Design the stator of a four-vane air motor, 35 mm long between two flat end plates. Datum: front face and seat axis.

It sits in 32 mm seats up to 14.5 mm and from 31.5 mm on; between them is a 35 mm exhaust space. The rotor, 21.5 mm across, turns on the seat axis at 24,500 rpm, clockwise seen from the rear, and must pass the bore with 0.04 mm at 0 degrees. Vanes are 7.5 mm high, and half of each should stay in its slot. Angles follow the rotation.

Air at 6.3 bar arrives through the rear plate, in an arc at radius 12.7, 3 mm wide, from 22 to 60 degrees. Exhaust leaves through that plate's rim, from 240 to 327. At 0 degrees, radius 13.4, the front plate has a 2.5 mm pin standing out 3 mm; the rear plate has a 2.6 mm hole. It must not go in reversed. 400 a year.

Vanes rub the bore all the time, so I use 100Cr6: turned and ported soft, then hardened and ground. The outside is 31.99 mm.

A 25 mm bore set 1.71 mm towards 180 degrees leaves 0.04 mm at the seal line. Vanes then stand out 3.46 mm at most and keep 4 mm in the slot. The outer wall is thinnest at the air pockets, 1.1 mm; 0.63 × 14.9 / 1.1 gives only 8.5 MPa.

A pocket at the rear catches the inlet air, and two 2.5 mm drillings take it to a like pocket in front, so the cell fills from both ends. Three slots round 250 degrees let it out, with 3 mm bars between them to carry the vanes. Three 4 mm holes at 320 empty what is left. A notch 9.5 mm deep leads the exhaust space to the rear plate. Pocket floors are rounded by 0.5 mm against quench cracks.

A pin fixed in the rear hole would strike the front plate's pin if the cylinder were reversed.

The model, in CadQuery:

```python
"""Cylinder. The rear dowel is fast in it, and would meet the front plate's dowel if it went on end for end."""

from math import cos, radians, sin
import cadquery as cq

EDGE = 0.3
QUENCH_R = 0.5  # in the pockets of a piece that is hardened through
CARTRIDGE_D = 32
CARTRIDGE_PLAY = 0.01  # of plates and cylinder in their seats, which alone centre the rotor in the bore
CYLINDER_BORE, CYLINDER_L = 25, 35
ROTOR_D = 21.5
SEAL_GAP = 0.04
DOWEL_D, DOWEL_HOLE_D, DOWEL_R = 2.5, 2.6, 13.4
REAR_DOWEL_L = 8
DOWEL_OUT = 3
FEED_POCKET, FEED_POCKET_DEPTH = (11.9, 6, 24, 54), 7
FEED_D, FEED_R, FEED_ANGLES = 2.5, 13.4, (24, 42)
EXHAUST_ANGLE, EXHAUST_L, EXHAUST_W = 250, 13.5, 3
EXHAUST_AT = (16.5, 22.5, 28.5)
SECOND_EXHAUST_ANGLE, SECOND_EXHAUST_D = 320, 4
NOTCH, NOTCH_DEPTH = (17, 6, 245, 330), 9.5  # about the centre of the bore
CARTRIDGE_OUT_D = CARTRIDGE_D - CARTRIDGE_PLAY
ECCENTRIC = (CYLINDER_BORE - ROTOR_D) / 2 - SEAL_GAP


def polar(radius, angle):
    """A place in the motor; the rotor turns about -Z."""
    return radius * cos(radians(angle)), -radius * sin(radians(angle))


def kidney(passage, z, centre=(0, 0)):
    radius, width, start, end = passage
    inner, outer, middle = radius - width / 2, radius + width / 2, (start + end) / 2

    def cap(angle, way):
        x, y = polar(radius, angle)
        dx, dy = polar(width / 2, angle + 90 * way)
        return x + dx, y + dy

    return (
        cq.Workplane("XY", origin=(*centre, z))
        .moveTo(*polar(outer, start))
        .threePointArc(polar(outer, middle), polar(outer, end))
        .threePointArc(cap(end, 1), polar(inner, end))
        .threePointArc(polar(inner, middle), polar(inner, start))
        .threePointArc(cap(start, -1), polar(outer, start))
        .close()
    )


BORE_CENTRE = polar(ECCENTRIC, 180)
DOWEL_AT = polar(DOWEL_R, 0)
DOWEL_DEPTH = REAR_DOWEL_L - DOWEL_OUT


def round_floored(passage, z, way, depth, centre=(0, 0)):
    """What a curved pocket with a rounded floor takes away."""
    return (
        kidney(passage, z, centre)
        .extrude(way * depth)
        .faces(">Z" if way > 0 else "<Z")
        .edges()
        .fillet(QUENCH_R)
    )


cylinder = (
    cq.Workplane("XY")
    .circle(CARTRIDGE_OUT_D / 2)
    .extrude(CYLINDER_L)
    .edges("%CIRCLE")
    .chamfer(EDGE)
    .faces(">Z")
    .workplane(origin=(0, 0, 0))
    .pushPoints([BORE_CENTRE])
    .hole(CYLINDER_BORE)
    # Two drillings carry the air from the rear pocket to the front one.
    .pushPoints([polar(FEED_R, angle) for angle in FEED_ANGLES])
    .hole(FEED_D)
)
for z, way, hole in ((0, 1, DOWEL_HOLE_D), (CYLINDER_L, -1, DOWEL_D)):
    cylinder = cylinder.cut(round_floored(FEED_POCKET, z, way, FEED_POCKET_DEPTH))
    cylinder = cylinder.cut(
        cq.Workplane("XY", origin=(*DOWEL_AT, z)).circle(hole / 2).extrude(way * DOWEL_DEPTH)
    )

# Main exhaust, second exhaust, and the notch that leads both to the rear
for z in EXHAUST_AT:
    main = cq.Plane(
        origin=(*BORE_CENTRE, z),
        xDir=(*polar(1, EXHAUST_ANGLE + 90), 0),
        normal=(*polar(1, EXHAUST_ANGLE), 0),
    )
    second = cq.Plane(
        origin=(*polar(CARTRIDGE_D / 2, SECOND_EXHAUST_ANGLE), z),
        xDir=(0, 0, 1),
        normal=(*polar(1, SECOND_EXHAUST_ANGLE), 0),
    )
    cylinder = cylinder.cut(cq.Workplane(main).slot2D(EXHAUST_L, EXHAUST_W).extrude(CARTRIDGE_D))
    cylinder = cylinder.cut(cq.Workplane(second).circle(SECOND_EXHAUST_D / 2).extrude(-CARTRIDGE_D / 4))
cylinder = cylinder.cut(round_floored(NOTCH, CYLINDER_L, -1, NOTCH_DEPTH, BORE_CENTRE))

result = cylinder
```
